- A line worker swings a fuseholder shut from the ground with a long stick. This part steers its top into line.
- It is fixed for good to the back of a steel bar 32 mm wide and 5 mm thick. Datum: the middle of the bar's back face.
- The holder's ferrule is 34 mm across. When shut, its axis is 22 mm ahead of the datum.
- It may arrive 15 mm off line, and must end within 2 mm of the middle so that the contact above can catch it.
- A portable loadbreak tool is hung on this part and must not slide off.
- Load: the stick's full 200 N landing on one side only.
- Rain, ice and sun; no upkeep.
- Quantity: 20,000 a year.

A round rod suits a guide that is hit from any side: it has no edges, and one bent piece makes both arms. It is 8 mm S355, bent in six places and galvanised together with the bar.

The back has 29 mm of straight between its bends, which lies along the bar for the weld. From there the arms close to a waist level with the shut ferrule, leaving 1.4 mm a side. Then they flare to a mouth 68 mm wide, so a 34 mm ferrule can be 17 mm off line and still enter.

The ends turn up and rise 28 mm above the arms' centreline, which keeps a hung tool from slipping off.

If 200 N lands at the top of one end, 28 mm above the arm and 23.5 mm outside the straight, the back sees 4.7 N·m of bending and 5.6 N·m of twist. An 8 mm rod has a section modulus of 50 mm³, so the combined stress is about 135 MPa. All bends share a 10 mm centreline radius.

CAD program (FreeCAD, mm):

```python
"""Hook. The origin is on the rod's centreline, 4 mm behind the datum on the bar's back face; x runs toward the ferrule, z the way the ends turn up."""

import math

import FreeCAD as App
import Part
from FreeCAD import Vector

HOOK_D, HOOK_R, HOOK_RISE = 8, 10, 28
HOOK_ARM = [(0, 26), (28, 22), (56, 38)]  # back, waist and tip in plan: the waist centres the ferrule within 1.5, so that the contact above can catch it
HOOK_SIDE = [*((x, y, 0) for x, y in HOOK_ARM), (*HOOK_ARM[-1], HOOK_RISE)]
HOOK = [Vector(x, -y, z) for x, y, z in HOOK_SIDE[::-1]] + [Vector(*p) for p in HOOK_SIDE]

# centre line, with an arc at each corner
edges = []
start = HOOK[0]
for before, corner, after in zip(HOOK, HOOK[1:], HOOK[2:]):
    a = (before - corner).normalize()
    b = (after - corner).normalize()
    half = a.getAngle(b) / 2
    setback = HOOK_R / math.tan(half)
    arc_start = corner + a * setback
    arc_middle = corner + (a + b).normalize() * (HOOK_R / math.sin(half) - HOOK_R)
    arc_end = corner + b * setback
    edges.append(Part.LineSegment(start, arc_start).toShape())
    edges.append(Part.Arc(arc_start, arc_middle, arc_end).toShape())
    start = arc_end
edges.append(Part.LineSegment(start, HOOK[-1]).toShape())
path = Part.Wire(edges)

profile = Part.Wire(Part.Circle(HOOK[0], Vector(0, 0, 1), HOOK_D / 2).toShape())
hook = path.makePipeShell([profile], True, False)

# both tips
tips = [e for e in hook.Edges if e.BoundBox.ZMin > HOOK_RISE - 0.01]
hook = hook.makeChamfer(1, tips)

result = hook
Part.show(result)
```
